The closing springs of a prosthetic hook end in wire eyes, 3.3 mm inside and 6.1 mm outside, of 1.4 mm wire. Each eye is slid endways onto a post with a 3.2 mm waist and pulls on it sideways with up to 100 N. Design the removable piece that keeps the eye on. The waist ends in a flat face with an M2 thread, 5.9 mm deep. The eye's groove is 1.5 mm wide and begins at that face; on its other side the post swells into part of an 8.4 mm ball, centred on the groove. Sleeves and hands brush past, and it is washed often. It must come off with a small key when a spring is changed. Four go on each hook, 2000 a year in all.

Sleeves brush past, so the cap completes the post's ball: a dome of 8.4 mm diameter, cut off flat where the groove begins. It overlaps the eye's outside by about 1 mm all round, so the eye can't slip over it.

The waist takes the spring's pull, and the cap only has to stay on. An M2 stem, 4.5 mm long, is enough. Its first 1.3 mm is relieved to 1.5 mm diameter, so the flat face seats fully on the post, and 3.2 mm of thread remains.

The thread alone won't keep the cap on: the eye turns against it each time the hook opens, and if the cap works loose, a tensioned spring can jump off. So the stem goes in with low-strength thread locker, fresh at each change of spring. A medium grade could hold so hard that the key twists off the 1.5 mm neck.

A 1.5 mm hexagon socket in the crown takes the key without breaking the round outline, as a slot would.

Cap and stem are one piece of 303 stainless. The stem and thread are turned first. Jaws would crush so small a thread, so the piece is then screwed into a tapped arbor, up to its flat face, and the dome is turned with light cuts. The socket is broached last, in the same arbor, and the key unscrews the finished cap.

The model, in CadQuery:

```python
"""Spring cap. About the ball's centre. It is screwed onto its post with low-strength thread locker, and keeps the spring's eye on."""

import math

import cadquery as cq

POST_BALL_D = 8.4
POST_GROOVE = 1.5
CAP_STEM, CAP_STEM_RELIEF, CAP_KEY = (2, 0.4, 4.5), (1.5, 1.3), (1.5, 1.6)  # the outer half of each post's ball screws off, for the spring

(size, _, length), (neck, relief), (key, depth), face = CAP_STEM, CAP_STEM_RELIEF, CAP_KEY, POST_GROOVE / 2
ball_r = POST_BALL_D / 2

cap = (
    cq.Workplane("XZ")
    .polyline([
        (0, face - length),
        (size / 2 - 0.25, face - length),
        (size / 2, face - length + 0.25),
        (size / 2, face - relief),
        (neck / 2, face - relief),
        (neck / 2, face),
        (math.sqrt(ball_r**2 - face**2), face),
    ])
    .threePointArc((ball_r * math.sqrt(0.5), ball_r * math.sqrt(0.5)), (0, ball_r))
    .close()
    .revolve(360, (0, 0, 0), (0, 1, 0))
)

hex_socket = (
    cq.Workplane("XY", origin=(0, 0, ball_r))
    .polygon(6, key / math.cos(math.pi / 6))
    .extrude(-depth)
)

result = cap.cut(hex_socket)
```
